A stirrer's vertical shaft hangs from a bearing on top of a hot tank whose lid is only 4 mm thick, and this piece gives the bearing and the motor's stand something solid to bolt to. From the shaft's axis, the bearing's 130 mm square flange has four M14 bolts at 51 mm both ways. The stand's feet, 116 mm wide, reach 135 mm out on two sides and have M10 bolts at 118 mm along and 40 mm across. A loose splash ring, 58 mm across and 15 mm thick, lies on the lid round the shaft, under the bearing. The motor stalls at 380 N m, and the lid nears 200 °C. We build 150 a year.

M14 threads would get only two turns in a 4 mm lid, so a thick plate is welded on and tapped. It is S235, which welds to the lid, laser-cut with the holes then tapped. The threads are masked when the tank is painted.

The 16 mm thickness does two jobs. It gives the M14 bolts seven turns, and it leaves the 15 mm splash ring 1 mm of height to float in. The ring's hole is 60 mm across, 2 mm more than the ring, so the ring can follow the shaft.

At 270 x 140 mm the plate supports the stand's feet to their ends and the whole bearing flange. At a stall each M10 bolt takes 380 / (4 x 0.125) = 760 N sideways, which is small for its thread.

The model, in CadQuery:

```python
"""Bearing pad."""

import cadquery as cq

PAD = (270, 140, 16)
SPLASH_D = 58
BEARING_HOLES = [(x, y) for x in (-51, 51) for y in (-51, 51)]  # 40 mm four-bolt flange unit UCF208, for M14
STAND_HOLES = [(x, y) for x in (-118, 118) for y in (-40, 40)]

corner = 8

result = (
    cq.Workplane("XY")
    .box(*PAD, centered=(True, True, False))
    .edges("|Z")
    .fillet(corner)
    .faces(">Z")
    .workplane(origin=(0, 0, 0))
    .hole(SPLASH_D + 2)
    .pushPoints(BEARING_HOLES)
    .hole(14)
    .pushPoints(STAND_HOLES)
    .hole(10)
)
```
